- Holds a mower's controller board above the two wheel motors, inside a sealed housing.
- Datum: four plastic screw bosses, tops at height 0, at x ±43, y ±55 mm, for 5 mm screws.
- The motors lie along y: 42 mm diameter, axis at x = 0 and height 2, inner ends at y = ±40, running outward from there.
- Board: underside at height 40, fixed with M3 screws at x ±25, y ±59. With cover and plugs it weighs about 0.2 kg.
- The battery stands at x = −60; another unit's screw boss begins at x = 54.
- Jolts from rough lawns; some condensation.
- One per machine, 50,000 a year.

The board has to sit over two motors that pass underneath, so the bracket is a hat: two feet, two legs and a flat top. Bent from one strip, it needs no joints. I blank and pierce it in one stroke and then form it, from 1.5 mm galvanised sheet, which stands condensation without painting.

The top's underside is at 32. The motors reach 2 + 21 = 23, which leaves 9 mm. The legs stand 32.5 mm from the axis inside, 11.5 mm clear of the motors. The feet reach to ±51, short of both neighbours.

M3 standoffs of 8 mm, pressed into 4.2 mm holes in the top, bring the board to 40. Holes of 5.5 mm in the feet take the screws with some play for the moulded bosses.

The strip is 140 mm long, enough to carry the standoffs at ±59 with metal round them. Inside bends have the sheet's own thickness as radius. Three 26 mm holes open the top.

CAD program (build123d, mm):

```python
"""Bracket. z is counted from the lawn: the tops of the bosses, height 0 in the brief, lie at z = 118."""

import math
from build123d import *

BRACKET, BRACKET_Z, BRACKET_SCREW, SHEET = (34, 51, 70), (118, 150), (43, 55), 1.5  # half width of the hat, reach of the feet, half length
BRACKET_WINDOW = (26, -36, 0, 36)  # diameter, and where along y
STANDOFFS = (25, 59)
SIDE = Plane.XZ  # outlines in (x, z), heights along -y


def sides(*points):
    """Each point and its mirror image."""
    return [(x, s * y) for x, y in points for s in (1, -1)]


def outline(corners, z=0.0, inset=0.0):
    """A closed wire at height z round corners (x, y, radius), drawn in by inset."""
    points = [Vector(c[0], c[1], z) for c in corners]
    hand = math.copysign(1, sum(a.cross(b).Z for a, b in zip(points, points[1:] + points[:1])))
    turns = []
    for k, (point, corner) in enumerate(zip(points, corners)):
        a, b = (point - points[k - 1]).normalized(), (points[(k + 1) % len(points)] - point).normalized()
        point += Vector(-a.Y - b.Y, a.X + b.X) * (hand * inset / (1 + a.dot(b)))
        angle = math.atan2(a.cross(b).Z, a.dot(b))
        r = max(corner[2] - inset * math.copysign(1, angle * hand), 0.4) if len(corner) > 2 and corner[2] else 0
        back = r * abs(math.tan(angle / 2))
        turns.append((point - a * back, point + (b - a).normalized() * (r / math.cos(angle / 2) - r), point + b * back) if r else (point,))
    edges = []
    for turn, following in zip(turns, turns[1:] + turns[:1]):
        if len(turn) == 3:
            edges.append(Edge.make_three_point_arc(*turn))
        edges.append(Edge.make_line(turn[-1], following[0]))
    return Wire(edges)


def tiers(corners, *levels, on=Plane.XY):
    """A body on one outline, through levels (height, inset)."""
    return Solid.make_loft([on * outline(corners, z, inset) for z, inset in levels], ruled=True)


def prism(corners, z0, z1, draft=0.0, inset=0.0, on=Plane.XY):
    """A body on one outline that narrows by draft from z0 toward z1."""
    if not draft:
        return Solid.extrude(on * Face(outline(corners, z0, inset)), on.z_dir * (z1 - z0))
    return tiers(corners, (z0, inset), (z1, inset + draft * abs(z1 - z0)), on=on)


def turned(profile, x=0, y=0, on=Plane.XY):
    """A round body from its half section (r, z, corner radius), upright at x, y."""
    return on * (Pos(x, y) * Solid.revolve(Plane.XZ * Face(outline(profile)), 360, Axis.Z))


def peg(d, z0, z1, x=0, y=0, draft=0.0, on=Plane.XY):
    """A cylinder, or a cone that narrows by draft from z0 toward z1."""
    return turned([(0, z0), (d / 2, z0), (d / 2 - draft * abs(z1 - z0), z1), (0, z1)], x, y, on)


def cut(*tools):
    add(list(tools), mode=Mode.SUBTRACT)


def holes(points, d, z0, z1, on=Plane.XY):
    cut(*(peg(d, z0, z1, x, y, on=on) for x, y in points))


def spread(x, point):
    """Four places round x on the centre line."""
    return sides((x - point[0], point[1]), (x + point[0], point[1]))


with BuildPart() as bracket:
    (hat, reach, half), (foot, top), t = BRACKET, BRACKET_Z, SHEET
    section = [(hat - t, top, t), (hat - t, foot, 2 * t), (reach, foot), (reach, foot + t), (hat, foot + t, t), (hat, top + t, 2 * t)]
    add(prism(section + [(-x, *rest) for x, *rest in section[::-1]], -half, half, on=SIDE))
    fillet([e for e in bracket.edges().filter_by(Axis.Z) if abs(e.center().X) > reach - 0.1], 2)
    holes(spread(0, BRACKET_SCREW), 5.5, foot - 1, foot + 3)
    holes(spread(0, STANDOFFS), 4.2, top - 1, top + 3)
    holes([(0, y) for y in BRACKET_WINDOW[1:]], BRACKET_WINDOW[0], top - 1, top + 3)

result = bracket.part
```
